The straight middle run of a race car's exhaust downpipe carries gas at 815 °C and 0.7 bar, and also holds the pipe to the engine. Measured from its inlet end, it fills a 188 mm gap between two pipes of 100 mm outside diameter on one axis. An oxygen sensor's boss sits 132 mm along and needs an 18 mm port. Two engine mounts are welded to the skin: one at 164 mm, 43.5° round from the sensor, the other at 162 mm, 34° round the opposite way. During fitting, a pull of 150 N at 61.5 mm from the skin tips a mount along the pipe with 9.2 N m. Gas area must be at least 6,000 mm² and mass at most 0.8 kg. The yearly number is 1,500.

A plain sawn tube does this job: stainless steel 304, 100 mm outside, 188 mm long. It is a stock size, and its square ends butt against both neighbours for girth welds.

The wall is a balance between mass and the mounts. Pressure needs almost nothing: 0.07 × 48.5 / 1.5 = 2.3 MPa. Under a mount's 9.2 N m, a 1.5 mm wall is estimated to see about 100 MPa, still to be tested; a 1 mm wall would see more than twice that. A 2 mm wall would weigh 0.92 kg and miss the limit. At 1.5 mm the tube weighs 0.69 kg and its 97 mm bore gives 7,390 mm².

The only feature is the 18 mm radial port at 132 mm. It is drilled and tapped through the sensor's boss after welding, so it needs no separate alignment. Mounts are welded to the unpierced skin.

The model, in CadQuery:

```python
"""Body."""

import cadquery as cq

TUBE_D = 100
WALL = 1.5
TUBE_R = TUBE_D / 2
BODY_L = 188
THREAD_D = 18
BUNG_H = 11
REAR_PORT_AT, REAR_PORT_CLOCK = 132, 19


def on_tube(along, clock):
    """A place on a tube's skin, with X pointing out of it."""
    return cq.Location((0, 0, along), (0, 0, 1), -clock) * cq.Location((TUBE_R, 0, 0))


REAR_PORT = on_tube(REAR_PORT_AT, REAR_PORT_CLOCK) * cq.Location((0, 0, 0), (0, 1, 0), 90)


def tube(diameter, length):
    return (
        cq.Workplane("XY")
        .circle(diameter / 2)
        .circle(diameter / 2 - WALL)
        .extrude(length)
    )


port = cq.Workplane(cq.Plane(REAR_PORT)).circle(THREAD_D / 2).extrude(-BUNG_H)
body = tube(TUBE_D, BODY_L).cut(port)

result = body
```
